This pinion drives the tilt axis of a robot's wrist, turning a wheel of 81 teeth, module 1.5, at 75 mm centre distance, with up to 19.7 N m at 4,600 rpm, in both directions and in grease. Taking the front face of its front bearing as datum, the wheel's teeth lie 4 to 20 mm ahead and another wheel passes 26 mm ahead; behind are the front bearing (20 × 42 × 12, at 0 to 12 mm), the rear bearing (20 × 32 × 7, at 74 to 81 mm) and a keyed coupling of 19 mm bore that takes the shaft from 110 to 139 mm and must slide on. Yearly need: 400.

The centre distance leaves 19 teeth for the pinion: (19 + 81) × 1.5 / 2 = 75 mm. Its root is only 24.75 mm across. Bored for a 20 mm shaft it would keep 2.4 mm of wall and no room for a key, so gear and shaft are one piece.

Peak tooth force is 19.7 N m / 14.25 mm = 1.38 kN. Over the wheel's 16 mm face this bends the teeth with about 185 MPa, which suits case-hardened 16MnCr5. The pinion's own teeth are 18 mm wide, so they cover the wheel by 1 mm on each side, and they end 5 mm short of the other wheel.

A 23 mm collar behind the teeth rests on the front bearing. A circlip groove behind the rear bearing holds the shaft the other way. The journal is ground 0.012 mm over 20 mm for both bearings. The shank is 18.96 mm, so the coupling slides on, and it has a seat for a 6 × 20 mm key.

The model, in FreeCAD:

```python
"""A5 pinion, drawn along Z: the front face of its front bearing lies at z = 637, and +Z points ahead, to the teeth."""

import math
import FreeCAD as App
import Part
from FreeCAD import Vector


def polar(r, angle, z):
    return Vector(r * math.cos(math.radians(angle)), r * math.sin(math.radians(angle)), z)


def shaft(z, *steps, lead=0.5):
    """An outside from z through steps (diameter, z of its end); every edge has a lead-in."""
    out = []
    for k, (d, end) in enumerate(steps):
        for near, at, way in ((k - 1, z, 1), (k + 1, end, -1)):
            rise = (d - steps[near][0]) / 2 if 0 <= near < len(steps) else lead
            c = 0 if rise <= 0.2 else rise if rise < lead + 0.4 else lead
            out += [(d - 2 * c, at), (d, at + way * c)][::way]
        z = end
    return [p for p, q in zip(out, [None] + out) if q is None or math.dist(p, q) > 1e-6]


SLIP = 0.04  # off a spigot or a sliding shaft
TIGHT = 0.012  # on a bearing's journal, and off its seat
BACKLASH = 0.05  # modules
KEY_6 = (6, 20, 3.5)  # width, length, sunk
B6804_BORE = 20
CLIP_20 = (19, 1.2, 1.3)
WRIST_MOTOR_SHAFT = 19
A5_PINION_TEETH = (1.5, 19, 640, 658)  # module, teeth, start, end
GEARBOX_FLOOR = 637
A6_MOTOR_X = 548
PINION_BEARING_X = A6_MOTOR_X + 8
PINION_BACK = 498
SHAFT_END = 29
PINION_SHANK = WRIST_MOTOR_SHAFT - SLIP
PINION_GROOVE = (CLIP_20[0], PINION_BEARING_X - CLIP_20[2], PINION_BEARING_X)


def turned(outside):
    """A body of revolution about Z."""
    corners = [(0, outside[0][1]), *outside, (0, outside[-1][1])]
    # The seam lies at -X, in a gap between two teeth
    points = [Vector(-d / 2, 0, z) for d, z in corners]
    profile = Part.Face(Part.makePolygon(points + points[:1]))
    return profile.revolve(Vector(0, 0, 0), Vector(0, 0, 1), 360)


def groove_ring(d, z0, z1):
    base = Vector(0, 0, z0)
    return Part.makeCylinder(d / 2 + 5, z1 - z0, base).cut(Part.makeCylinder(d / 2, z1 - z0, base))


def key_body(key, d, z):
    width, length, sunk = key
    x, r, half = d / 2 - sunk, width / 2, (length - width) / 2
    a, b = Vector(x, -r, z - half), Vector(x, -r, z + half)
    c, e = Vector(x, r, z + half), Vector(x, r, z - half)
    slot = Part.Wire([
        Part.makeLine(a, b),
        Part.Arc(b, Vector(x, 0, z + length / 2), c).toShape(),
        Part.makeLine(c, e),
        Part.Arc(e, Vector(x, 0, z - length / 2), a).toShape(),
    ])
    return Part.Face(slot).extrude(Vector(min(width, 7), 0, 0))


def half_tooth(module, teeth, r):
    """Half the angle that an involute tooth of 20 degrees spans at radius r."""
    pitch, pressure = module * teeth / 2, math.radians(20)
    here = math.acos(min(pitch * math.cos(pressure) / r, 1))
    return math.degrees((math.pi / 2 - BACKLASH) * module / (2 * pitch) + math.tan(pressure) - pressure - math.tan(here) + here)


def tooth_gaps(module, teeth, start, end):
    pitch = module * teeth / 2
    root, tip = pitch - 1.25 * module, pitch + 1.05 * module
    foot = pitch * math.cos(math.radians(20))
    low, high = [[polar(r, side * (180 / teeth - half_tooth(module, teeth, r)), start) for r in (root, foot, pitch, tip)]
                 for side in (-1, 1)]
    outer = Vector(tip + 0.3, 0, start)
    outline = Part.Wire([
        Part.makeLine(low[0], low[1]),
        Part.Arc(low[1], low[2], low[3]).toShape(),
        Part.makeLine(low[3], outer),
        Part.makeLine(outer, high[3]),
        Part.Arc(high[3], high[2], high[1]).toShape(),
        Part.makeLine(high[1], high[0]),
        Part.Arc(high[0], Vector(root, 0, start), low[0]).toShape(),
    ])
    gap = Part.Face(outline).extrude(Vector(0, 0, end - start))
    return [gap.rotated(Vector(0, 0, 0), Vector(0, 0, 1), (180 + 360 * k) / teeth) for k in range(teeth)]


module, teeth, start, end = A5_PINION_TEETH
blank = shaft(PINION_BACK, (PINION_SHANK, PINION_BEARING_X - 5), (B6804_BORE + TIGHT, GEARBOX_FLOOR), (23, start),
              (module * (teeth + 2), end), lead=0.3)

pinion = turned(blank)
pinion = pinion.cut(groove_ring(*PINION_GROOVE))
pinion = pinion.cut(key_body(KEY_6, WRIST_MOTOR_SHAFT, PINION_BACK + SHAFT_END / 2))
pinion = pinion.cut(tooth_gaps(*A5_PINION_TEETH))

result = pinion
Part.show(result)
```
